Each rotor of the drone needs a part that ties two folding blades to the motor: 8,000 a year.

Datum is the centre of the motor's flat top. It has four M4 threads at (±11, ±19), and the shaft's head stands 2.5 mm proud, 18.96 mm across, and centres your part. The blades pivot 40 mm either side of centre, on M8 screws that thread into your part. Each screw clamps a sleeve, 14 mm outside and 14.2 long, between your part and a strap whose underside is 27.2 mm up. Round the sleeve sit the blade's eye, 38 mm across and 12 thick, and two washers, 1 × 30 mm. They have 0.2 mm of play, and an O-ring of 20 × 3.5 mm under the lower washer should take that up and give friction. The blades fold about 120° each way.

At top speed each blade pulls outward with 5.5 kN, centred 20 mm up. Thrust is 333 N. The air is full of spray.

The two blades pull against each other, so this part is mainly a tie bar, loaded again at every flight. I forge it in 6061, so there's no casting porosity in the bar, and mill the seats.

The sleeve reaches from the strap at 27.2 mm down to pads at 13 mm. The blade pulls midway between them, so the part takes about half, 2.75 kN. The neck beside each pad is 24 × 10 mm. Tension there is 11 MPa. The pull acts on the pad's face, 8 mm above the neck's centre, and the clamped screw adds its own end moment. Together they bend the neck by up to 83 MPa, so about 94 MPa in all against a yield of 276. That is the mean figure along the neck's top. Sharp corners where the neck meets the block and the pad would at least double the stress and start cracks under a load that returns at every flight, and a die with such sharp edges folds the metal. So every inside corner of the forging has a radius of 2.5 mm, which keeps the peak to about 140 MPa. Beside the block that radius takes 2.4 mm of the neck's top. A neck 22 mm wide would leave a ledge of only 1.7 mm there; at 24 mm it is 2.7.

A groove in each pad, 19 to 29 mm across and 2.7 deep, holds the O-ring. With the play above it that leaves 2.9 mm for a 3.5 mm cord, a squeeze of 17%. The M8 thread keeps nearly 12 mm of engagement.

The middle block stops the folding blades. A recess 3 mm deep clears the top of the shaft's head by 0.5 mm; at 19 mm across it has only 0.04 mm of play round the head, and so centres the part. The foot is 5 mm thick under the M4 screws. It is anodised.

CAD program (FreeCAD, mm):

```python
"""Hub."""

from math import radians, tan

import FreeCAD as App
import Part
from FreeCAD import Vector

FORGE_STOCK = 1
FORGE_R = 2.5  # the radius of the forging's inside corners
SHAFT_HEAD = 19
BLADE_PIVOT = 40
HUB_PAD = 13
HUB_FOOT = 5
BLADE_ROOT = 12
BLADE_WASHER = 1
BLADE_PLAY = 0.2  # the bolt clamps the sleeve and leaves the blade free
HUB_TOWER = HUB_PAD + BLADE_ROOT + 2 * BLADE_WASHER + BLADE_PLAY
FRICTION_GROOVE, FRICTION_DEPTH = (19, 29), 2.7  # in the hub's pads, under the lower washers
HUB_SCREWS = [(x, y) for x in (-11, 11) for y in (-19, 19)]
Z = Vector(0, 0, 1)
SIDES = (1, -1)


def slope(angle):
    return tan(radians(angle))


def centred(w, h, r, z):
    """The wire of a centred rectangle with corner radius r, at height z."""
    x, y = w / 2, h / 2
    a, b = x - r, y - r
    return Part.Wire([
        Part.makeLine(Vector(-a, -y, z), Vector(a, -y, z)),
        Part.makeCircle(r, Vector(a, -b, z), Z, 270, 360),
        Part.makeLine(Vector(x, -b, z), Vector(x, b, z)),
        Part.makeCircle(r, Vector(a, b, z), Z, 0, 90),
        Part.makeLine(Vector(a, y, z), Vector(-a, y, z)),
        Part.makeCircle(r, Vector(-a, b, z), Z, 90, 180),
        Part.makeLine(Vector(-x, b, z), Vector(-x, -b, z)),
        Part.makeCircle(r, Vector(-a, -b, z), Z, 180, 270),
    ])


def pad(w, h, r, z0, z1, draft):
    """A rectangular pad from z0 to z1 that narrows towards z1."""
    inset = (z1 - z0) * slope(draft)
    top = centred(w - 2 * inset, h - 2 * inset, r - inset, z1)
    return Part.makeLoft([centred(w, h, r, z0), top], True, True)


def bar(length, w, z0, z1, draft):
    """A bar along x whose sides narrow towards z1."""
    x, y = -length / 2, w / 2
    tip = y - (z1 - z0) * slope(draft)
    profile = Part.makePolygon([Vector(x, -y, z0), Vector(x, y, z0), Vector(x, tip, z1), Vector(x, -tip, z1), Vector(x, -y, z0)])
    return Part.Face(profile).extrude(Vector(length, 0, 0))


def boss(d, z0, z1, draft=0, at=(0, 0)):
    """A round pad, d across at z0."""
    base = Vector(at[0], at[1], z0)
    if not draft:
        return Part.makeCylinder(d / 2, z1 - z0, base)
    return Part.makeCone(d / 2, d / 2 - (z1 - z0) * slope(draft), z1 - z0, base)


def ring(bore, d, z0, z1, at=(0, 0)):
    return boss(d, z0, z1, at=at).cut(boss(bore, z0, z1, at=at))


def notches(part):
    """The part's sharp inside edges."""
    neck_top = HUB_PAD - 3
    found = []
    for edge in part.Edges:
        c = edge.CenterOfMass
        if abs(c.x) > BLADE_PIVOT or abs(c.y) > 12 or not -FORGE_STOCK + 0.1 < c.z < neck_top + 0.1:
            continue
        if c.z > neck_top - 0.1 and abs(c.y) > 11:  # the neck's outer top edges
            continue
        found.append(edge)
    return found


machined = True

foot = pad(36, 50, 6.5, -FORGE_STOCK, HUB_FOOT, 3)
neck = bar(2 * BLADE_PIVOT, 24, -FORGE_STOCK, HUB_PAD - 3, 3)  # the neck leaves a ledge beside the block for the radius
block = pad(33, 18, 5, 4, HUB_TOWER - 0.5, 3)
bosses = []
for side in SIDES:
    blade_pad = boss(37, -FORGE_STOCK, HUB_PAD + FORGE_STOCK, 3, (BLADE_PIVOT, 0))
    bosses.append(blade_pad.rotated(Vector(0, 0, 0), Z, 90 - 90 * side))  # its seam faces away from the neck
hub = foot.multiFuse([neck, block] + bosses).removeSplitter()
hub = hub.makeFillet(FORGE_R, notches(hub))

if machined:
    hub = hub.cut(Part.makeBox(200, 200, 50, Vector(-100, -100, -50)))
    hub = hub.cut(boss(SHAFT_HEAD, 0, 3))
    for side in SIDES:
        at = (side * BLADE_PIVOT, 0)
        hub = hub.cut(boss(40, HUB_PAD, HUB_TOWER, at=at))
        hub = hub.cut(boss(8, 0, HUB_PAD, at=at))
        hub = hub.cut(ring(*FRICTION_GROOVE, HUB_PAD - FRICTION_DEPTH, HUB_PAD, at=at))
    for at in HUB_SCREWS:
        hub = hub.cut(boss(4.5, 0, HUB_FOOT, at=at))

result = hub
Part.show(result)
```
